We need the cover that closes the top of a vacuum interrupter, between its ceramic cylinder and the fixed copper stem. Volume is 900 a year.

Heights go down from the underside of the stem's head, which is 55 mm across. Below the head the stem is 40 mm across and passes through the cover. The ceramic's end face, 130 mm outside and 114 mm inside, lies 16 mm down. A flat getter ring, 100 mm outside and 88 mm inside, needs a seat on the vacuum side of the cover. Silicone is moulded over the outside later.

The bottle is joined in a vacuum furnace at about 800 °C and must stay tight below 0.01 Pa for life. Air presses on the cover with 0.1 MPa; the contact force goes through the stem's head and bypasses it. The stem carries 1,250 A at 50 Hz, so the cover must not heat up from its field.

Steel and alumina shrink differently as the furnace cools: (17 - 7) × 10⁻⁶ × 780 K × 61 mm is about 0.5 mm on the radius. A thick flange would put that strain into the ceramic. The cap is therefore a thin shell, 1.5 mm throughout, that meets the ceramic only with the edge of an upright rim, which can flex.

The rim is 122 mm across its middle, well within the ceramic's end face, and 16 mm high to bridge the distance to the stem's head. About 9.5 mm of it is straight.

The floor has a 40.1 mm hole for the stem and bears against the head over a ring 7.45 mm wide, enough for a tight braze. A 40 mm hole would have no clearance on the 40 mm stem, so the cap might not slip on; the extra 0.1 mm lets it, and leaves the braze a gap of 0.05 mm all round. The bend has an inside radius of 5 mm and still leaves the floor flat to 110 mm, so the getter fits.

304L is practically non-magnetic, so the current through the hole heats it little. At 900 a year, spinning and trimming avoid a press tool.

The model, in CadQuery:

```python
"""Upper end cap, drawn upside down: z = 0 is the floor's outer face, which bears against the stem's head, and z runs toward the ceramic."""

import cadquery as cq

STEM_COLLAR_D = 40
CERAMIC_D = 130
CERAMIC_BORE = 114
END_CAP_H, SHELL_T = 16, 1.5

hole = STEM_COLLAR_D + 0.1  # slips over the stem, and leaves the braze its gap

rim = (CERAMIC_D + CERAMIC_BORE) / 4

result = (
    cq.Workplane("XY")
    .circle(rim + SHELL_T / 2)
    .extrude(END_CAP_H)
    .faces("<Z")
    .edges()
    .fillet(5 + SHELL_T)
    .faces(">Z")
    .shell(-SHELL_T)
    .faces("<Z")
    .workplane(origin=(0, 0, 0))
    .hole(hole)
)
```
